- Grip for the driven wheel of a toy robot that weighs up to 350 g; each tyre carries up to 1.7 N.
- Rim: 28.4 mm across, with a groove 5.1 mm wide. Its lower edge stands 0.5 mm above the groove; the tyre is pushed on over it.
- The axle runs 16 mm above the floor, and the window in the sole around the tyre allows 1 mm of growth in diameter.
- It has to grip smooth floors and thin mats, and must not creep round the rim or come off in a child's hands. No glue.
- 200,000 a year.

Without glue, the tyre's own stretch has to hold it. I mould the bore 27.8 mm for the 28.4 mm rim, 2.2 % under size. With a soft TPE of about 5 MPa stiffness and a section of 2.1 × 5.1 mm, that makes a tension of 1.2 N. It presses on the rim with 2π × 1.2 = 7.5 N in all, enough for about 3.5 N of friction. The floor can only pull with 0.7 × 1.7 = 1.2 N, so the tyre skids on the floor before it creeps on the rim.

TPE is chosen over vulcanised rubber because it moulds in a normal press, with a short cycle.

The outside is 32 mm as moulded and grows to about 32.5 on the rim, within the window's allowance. The width fills the groove. The outer edges are rounded to 0.7 mm, which gives fingers less to pick at and lets the tyre scrub round in a turn without catching.

The model, in build123d:

```python
"""Tyre."""

from build123d import *

WHEEL_D = 32
RIM_D = 28.4
TYRE_STRETCH, TYRE_FROM, TYRE_TO = 0.3, 0.9, 6  # on the radius; between the rim's bead and its flange

with BuildPart() as tyre:
    with BuildSketch(Plane.XZ):
        with Locations((RIM_D / 2 - TYRE_STRETCH, 0)):
            Rectangle((WHEEL_D - RIM_D) / 2 + TYRE_STRETCH, TYRE_TO - TYRE_FROM, align=Align.MIN)
    revolve(axis=Axis.Z)
    fillet([e for e in tyre.edges().filter_by(GeomType.CIRCLE) if e.radius > RIM_D / 2], 0.7)

result = tyre.part
```
